- A thumb piece that draws back the spring bolt of a lid latch on a drone.
- Datum: the latch case's flat top, on the axis of the cross screw when the latch is shut.
- Case: the top is 22 mm wide, with a slot 5.6 mm wide and 14 mm long below the thumb piece.
- Bolt: 5 mm round steel, running along the slot. Its top is 1.7 mm below the case's top, and it has an M3 cross thread on the datum axis.
- An M3 × 8 button-head screw, head 5.7 mm across, ties the thumb piece to the bolt.
- Travel: 8 mm, ended by the slot.
- Force: the spring pushes back with 3 N at rest and 8 N fully drawn.
- Used outdoors, with gloves.
- 200 are needed each year.

A thumb must move 8 N without slipping, even in a glove. The top is therefore a 20 mm square, 3.8 mm thick, with a hollow 14 mm wide and 2 mm deep that is open at one end. The screw's head sits in this hollow, where it does not catch the thumb.

Below is a foot, 6 × 5.2 mm. In the slot it has 0.4 mm of side play, and 14 − 6 = 8 mm of travel, so the slot's ends are the stops. The foot reaches 1.7 mm down and rests on the bolt, while the square stays 0.2 mm above the case. The screw thus clamps the slider to the bolt without pinching the case between them.

It is a small part with little load, so I print it in PA12.

CAD program (CadQuery, mm):

```python
"""Latch slider."""

import cadquery as cq

LATCH_H = 8.5
SLIDER_H = 4
BOLT_D = 5
BOLT_Z = 4.3


def make_latch_slider():
    foot = BOLT_Z + BOLT_D / 2 - LATCH_H
    slider = (
        cq.Workplane("XY", origin=(0, 0, 0.2))
        .box(20, 20, SLIDER_H - 0.2, centered=(True, True, False))
        .edges("|Z")
        .fillet(3)
    )
    # thumb hollow
    hollow = (
        cq.Workplane("XY", origin=(3, 0, SLIDER_H / 2))
        .box(20, 14, SLIDER_H / 2, centered=(True, True, False))
        .edges("|Z")
        .fillet(2)
    )
    block = cq.Workplane("XY", origin=(0, 0, foot)).box(
        6, 5.2, 1 - foot, centered=(True, True, False)
    )
    return (
        slider.cut(hollow)
        .union(block)
        .faces("<Z")
        .workplane(origin=(0, 0, 0))
        .hole(3.2)
    )


result = make_latch_slider()
```
